A servo motor's front bearing must stay put in its seat. Design the piece that holds its outer ring from the front. Depths (mm) count inward from the motor's mounting face.

- Recess for it in the housing: 88 across, floor at 4.5, four M4 threads on a 76 circle, 8.6 deep.
- Bearing: 68 outside, with a rubbing seal on each side (2RS), in a 68 bore, front face at 6. A shim ring 68 x 55, nominally 0.5 and picked at assembly, lies on its outer ring.
- Turning parts to clear: a shaft of 27.9, and a circlip reaching radius 18 with its front at 4.5.
- Thrust: 590 N outward.
- Nothing, screw heads included, may stand more than 3 in front of the mounting face, where the machine begins.
- Coolant spray; 20,000 a year.

Thrust is light, 148 N per screw, so the work lies in seating squarely and nipping the ring. The cap is an A380 die casting, turned on its rear side only.

A spigot of 67.9 mm enters the bearing's bore and ends 5.5 mm deep, one nominal shim short of the ring. The cap seats on the recess floor, and the picked shim sets the nip. Inside the spigot a relief 58 mm across goes back to 4 mm deep, which clears the circlip by 0.5 mm. The 30 mm bore leaves 1 mm round the shaft. Left open, that gap would let coolant through to the bearing, whose own seals stop splashes but not steady spray.

A rubber V-ring therefore closes it: size V-28A in NBR, for shafts of 27 to 29 mm. It grips the shaft and turns with it, and its lip rubs on the floor of the inner step round the bore, 2.8 mm deep. It needs 40 mm across, and the step has 42. Its fitted width may be 5.2 to 6.8 mm, of which the limit in front of the mounting face allows 5.8. It is pushed on to 5.5 mm once the cap is screwed down, and so ends 2.7 mm in front of that face. The step's floor stays as cast, so the die is polished there for Ra 1.6 or better, and no ejector may mark it. The lip keeps out spray, but not standing coolant: if the motor is mounted with its shaft up, the step fills, and the machine must shield the shaft.

The front stands 2.5 mm proud of the mounting face. Four open notches, 4.5 mm deep, sink the M4 heads 0.5 mm below that front and leave 2.5 mm of metal under them. Eight pockets of the same depth thin the casting to floors of 2 to 3.5 mm, with ribs between them for stiffness. Four thick spots remain: between each notch and the steps round the bore, a land about 20 mm wide is 6.5 to 8 mm thick. It sets last and may hold shrinkage pores, which can be accepted there, as it carries no thread or seal. Two steps surround the bore; the inner one leaves only 1.2 mm of wall.

The model, in build123d:

```python
"""Bearing cap. z = 0 is the motor's mounting face and z points outward, so depths are negative."""

import functools
import math
from build123d import *

STOCK = 0.4  # left on cast faces that are machined
LEAD_IN = 0.5
CORNER = 0.4  # turned inside corners
SPIGOT_PLAY = 0.04
BOSS_DRAFT = 2
CAP_D = 87.6
Z_CAP_FACE = 2.5
Z_CAP_SEAT = -4.5
CAP_WELL = ((44.4, -1.5), (42, -2.8))  # diameter and floor of the two steps round the shaft: a V-ring's lip rubs on the inner floor
CAP_BORE = 30
CAP_RELIEF_D = 58  # clears the bearing's inner ring and circlip
Z_CAP_RELIEF = -4
CAP_PCD = 76
CAP_HOLE = 4.5
CAP_NOTCH_W = 11
POCKET_RADII = (25.8, 39)
POCKET_DEPTH = 4.5
POCKET_DRAFT = 5
POCKET_R = 1.6
CAP_RIB = 5.2
CAP_SPOKE = 20.4
FRONT_BEARING = (28, 68, 18, 39.5, 59)  # 63/28, C 26.7 kN
Z_FRONT_BEARING = -6
SHIM = (67.9, 55, 0.5)  # DIN 988, picked at assembly so that the seated cap nips the outer ring by 0.02 to 0.07
Z_CAP_SPIGOT = Z_FRONT_BEARING + SHIM[2]


def polar(radius, angle):
    return radius * math.cos(math.radians(angle)), radius * math.sin(math.radians(angle))


def ring_of(pcd, count, start):
    return [polar(pcd / 2, start + 360 * k / count) for k in range(count)]


def lean(length, draft):
    return abs(length) * math.tan(math.radians(draft))


def rearward(z):
    return Plane((0, 0, z), x_dir=(1, 0, 0), z_dir=(0, 0, -1))


CAP_HOLES = ring_of(CAP_PCD, 4, 45)


def outline(points):
    """A closed sketch through (u, v) or (u, v, corner radius)."""
    with BuildSketch() as sketch:
        Polygon(*[p[:2] for p in points], align=None)
        for u, v, radius in (p for p in points if len(p) == 3):
            fillet(sketch.vertices().sort_by_distance((u, v, 0))[0], radius)
    return sketch.sketch


def section(points):
    """Half of a round shape, through (r, z) or (r, z, corner radius)."""
    return Plane.XZ * outline(points)


def cut_section(path, z):
    """What a lathe takes off between a path and the height z."""
    return section([*path, (path[-1][0], z), (path[0][0], z)])


def bore_section(path):
    """What a lathe takes out between a path and the axis."""
    return section([*path, (0, path[-1][1]), (0, path[0][1])])


def pocket(sketch, plane, depth, draft, radius):
    """A drafted hollow that starts in a plane and has a rounded floor."""
    with BuildPart() as hollow:
        extrude(plane * sketch, amount=depth, taper=draft)
        fillet(hollow.edges().group_by(Axis(plane.origin, plane.z_dir))[-1], radius)
    return hollow.part


def slot_outline(length, width):
    with BuildSketch() as sketch:
        SlotOverall(length, width)
    return sketch.sketch


def notch_outline(at, width):
    """A slot with a round end that opens toward +x."""
    return Pos(at + width / 2, 0) * slot_outline(2 * width, width)


CAP_SPIGOT_R = (FRONT_BEARING[1] - 2 * SPIGOT_PLAY) / 2
CAP_SPIGOT_PATH = [
    (CAP_RELIEF_D / 2 - 2, Z_CAP_SPIGOT), (CAP_SPIGOT_R - 0.3, Z_CAP_SPIGOT), (CAP_SPIGOT_R, Z_CAP_SPIGOT + 0.3),
    (CAP_SPIGOT_R, Z_CAP_SEAT, CORNER), (CAP_D / 2 - LEAD_IN, Z_CAP_SEAT), (CAP_D / 2 + LEAD_IN, Z_CAP_SEAT + 2 * LEAD_IN),
]
CAP_BORE_PATH = [
    (CAP_RELIEF_D / 2, Z_CAP_SPIGOT - 1), (CAP_RELIEF_D / 2, Z_CAP_RELIEF, CORNER), (CAP_BORE / 2 + 0.3, Z_CAP_RELIEF),
    (CAP_BORE / 2, Z_CAP_RELIEF + 0.3), (CAP_BORE / 2, CAP_WELL[1][1] + 1),
]
Z_CAP_PARTING = Z_CAP_SEAT - STOCK


@functools.cache
def bearing_cap_casting():
    r, r_bore, z_low = CAP_D / 2, CAP_BORE / 2 - STOCK, Z_CAP_SPIGOT - STOCK
    r_in, r_out, z_relief = CAP_RELIEF_D / 2 - STOCK, CAP_SPIGOT_R + STOCK, Z_CAP_RELIEF - STOCK
    (mouth, z_step), (well, z_floor) = CAP_WELL
    with BuildSketch() as window:
        Circle(POCKET_RADII[1])
        Circle(POCKET_RADII[0], mode=Mode.SUBTRACT)
        spoke = CAP_SPOKE / math.sqrt(2)
        Polygon((spoke + CAP_RIB / 2, CAP_RIB / 2), (r, CAP_RIB / 2), (r, r - spoke), align=None, mode=Mode.INTERSECT)
        fillet(window.vertices(), POCKET_R)
    hollow = pocket(window.sketch, rearward(Z_CAP_FACE), POCKET_DEPTH, POCKET_DRAFT, 0.8)
    with BuildPart() as cap:
        revolve(section([
            (r_bore - 0.15, z_floor), (well / 2 - 0.15, z_floor, 0.5), (well / 2, z_step), (mouth / 2 - lean(Z_CAP_FACE - z_step, POCKET_DRAFT), z_step, 0.5), (mouth / 2, Z_CAP_FACE),
            (r - lean(Z_CAP_FACE - Z_CAP_PARTING, BOSS_DRAFT), Z_CAP_FACE, 0.5), (r, Z_CAP_PARTING),
            (r_out + 0.2, Z_CAP_PARTING), (r_out, z_low), (r_in, z_low), (r_in - 0.2, z_relief), (r_bore, z_relief),
        ]), Axis.Z)
        with PolarLocations(0, 4):
            add([hollow, hollow.mirror(Plane.XZ)], mode=Mode.SUBTRACT)
        with PolarLocations(0, 4, 45):
            add(pocket(notch_outline(CAP_PCD / 2, CAP_NOTCH_W), rearward(Z_CAP_FACE), POCKET_DEPTH, BOSS_DRAFT + 2, 0.8), mode=Mode.SUBTRACT)
    return cap.part


with BuildPart() as cap:
    add(bearing_cap_casting())
    revolve(cut_section(CAP_SPIGOT_PATH, Z_CAP_SPIGOT - 1), Axis.Z, mode=Mode.SUBTRACT)
    revolve(bore_section(CAP_BORE_PATH), Axis.Z, mode=Mode.SUBTRACT)
    with Locations(*CAP_HOLES):
        Hole(CAP_HOLE / 2)

result = cap.part
```
